Two parallelograms in series carry the electrode of a pH meter. Each has an arm and a link, and both links turn on one axle at the elbow. One link shape must serve both places, so 6,000 a year.

From the elbow axle:
- Axle 5 mm, between cheeks 19.6 mm apart. A 0.76 mm brake plate lies in the middle plane, with one link on each side of it. A friction washer, 10 x 0.8 mm, sits between each link and its cheek. The stack is clamped with 160 N.
- Far pivot: 3 mm pin, 170 mm away, in a fork 19.6 mm wide.
- The arm runs parallel, its pins 17 mm from the link's. Its facing edge is 7 mm from its pins. Arm and link must stop each other at about 35° either way.
- The two links close to 20.9° between them, on the sides away from their arms.

The electrode may be pressed down with 3 N. Splashes and 70% ethanol reach the part.

Both links need the same axle and the same plane, so each gives up half its width near the elbow. The half lap is 30 mm long. At the tightest fold, 20.9°, the full-width parts then still pass about 1 mm apart.

I mould it in PA6-GF30. The hub stays under 160 N on about 56 mm² of washer, or 2.8 MPa, and the glass fibre limits creep there. Using one shape twice saves a mould.

The bar is 19 mm wide, which leaves 0.3 mm each side in the forks. It is a channel with 2.5 mm walls, open toward the arm. Its edges lie 7 mm from the pivots, as the arm's do, so they meet at acos(14/17) = 34.6° and no separate stop is needed. The back is only 5 mm from the pivots, which helps the two links fold close.

The hub is solid, with a 5.1 mm hole. The axle keeps the friction washer in place. A recess 0.5 mm deep and 11 mm across makes room for it, as the gap to the cheek is only 0.3 mm. The far hole is 3.1 mm.

The part in OpenSCAD (millimetres):

```openscad
// Link.

$fn = 96;

WALL = 2.5;
PLAY = 0.2;
BAR_L = 170;
BAR_W = 19;
BAR_R = 5;
FLANGE = 7;
FORK = 19.6;
PIN_EYE = 3.1;
LAP_L = 30;
FRICTION_T = 0.8;
BRAKE_T = 0.76;
AXLE_EYE = 5.1;

EDGE_R = 0.6;     // outer edges of the bar
CORNER_R = 1.2;   // upright corners of the channel
ROOF_R = 0.8;     // channel walls into the web
TAPER = 1;        // draft of the channel walls
eps = 0.01;

inner = BAR_W / 2 - WALL;
lap = BRAKE_T / 2;
end = BAR_L - BAR_R + 1;

function unit(v) = v / norm(v);

// A counterclockwise, right-angled outline with round corners, moved inwards by inset.
function rounded(corners, radius, inset = 0) =
    let (n = len(corners), steps = $fn / 4)
    [for (i = [0 : n - 1])
        let (
            p = corners[i],
            a = unit(corners[(i + n - 1) % n] - p),
            b = unit(corners[(i + 1) % n] - p),
            r = radius + sign(cross(a, b)) * inset
        )
        for (k = [0 : steps])
            let (t = 90 * k / steps)
            p + radius * (a + b) - r * (b * cos(t) + a * sin(t))];

// Turns z to +x, and x to +y.
module across() {
    rotate([90, 0, 90]) children();
}

// The two round edges of a quarter disc as thick as the bar is wide.
module corner(radius) {
    rotate_extrude(angle = 90)
        for (side = [-1, 1])
            translate([radius - EDGE_R, side * (BAR_W / 2 - EDGE_R)])
                circle(EDGE_R);
}

// The core of the channel: drafted walls and a filleted roof.
module room(channel) {
    steps = 16;
    roof = BAR_R - WALL;
    arc_z = roof - ROOF_R;
    arc_inset = (arc_z + FLANGE) * tan(TAPER) + ROOF_R / cos(TAPER);
    levels = [  // [z, inset]
        [-FLANGE - eps, -eps * tan(TAPER)],
        for (i = [0 : steps])
            let (a = TAPER + (90 - TAPER) * i / steps)
            [arc_z + ROOF_R * sin(a), arc_inset - ROOF_R * cos(a)]
    ];
    n = len(rounded(channel, CORNER_R));
    last = len(levels) - 1;

    polyhedron(
        points = [
            for (level = levels)
                for (p = rounded(channel, CORNER_R, level[1]))
                    [p[0], p[1], level[0]]
        ],
        faces = [
            [for (i = [0 : n - 1]) i],
            [for (i = [0 : n - 1]) last * n + n - 1 - i],
            for (k = [0 : last - 1])
                for (i = [0 : n - 1])
                    let (
                        j = (i + 1) % n,
                        low = k * n,
                        high = low + n
                    )
                    for (triangle = [
                        [low + i, high + i, high + j],
                        [low + i, high + j, low + j]
                    ])
                        triangle
        ],
        convexity = 4
    );
}

// A bar along y with its web on top; the channel is cored from below.
module bar(channel) {
    top_r = BAR_R - PLAY;
    difference() {
        across()
            translate([BAR_L / 2, 0, 0])
                hull()
                    for (side = [0, 1])
                        mirror([side, 0, 0]) {
                            translate([BAR_L / 2 + BAR_R - FLANGE, 0, 0])
                                rotate(-90)
                                    corner(FLANGE);
                            translate([BAR_L / 2 + BAR_R - top_r, BAR_R - top_r, 0])
                                corner(top_r);
                        }
        room(channel);
        translate([0, BAR_L, 0])
            across()
                cylinder(d = PIN_EYE, h = 2 * BAR_W, center = true);
    }
}

difference() {
    bar([
        [lap + WALL, BAR_R], [inner, BAR_R], [inner, end],
        [-inner, end], [-inner, LAP_L + WALL], [lap + WALL, LAP_L + WALL]
    ]);
    // half lap: the two links share the axle
    translate([lap - BAR_W / 2, 0, 0])
        cube([BAR_W, 2 * LAP_L, 2 * FLANGE + 2 * eps], center = true);
    across() {
        translate([0, 0, FORK / 2 - FRICTION_T])
            cylinder(r = BAR_R + 0.5, h = FRICTION_T);
        cylinder(d = AXLE_EYE, h = 2 * BAR_W, center = true);
    }
}
```
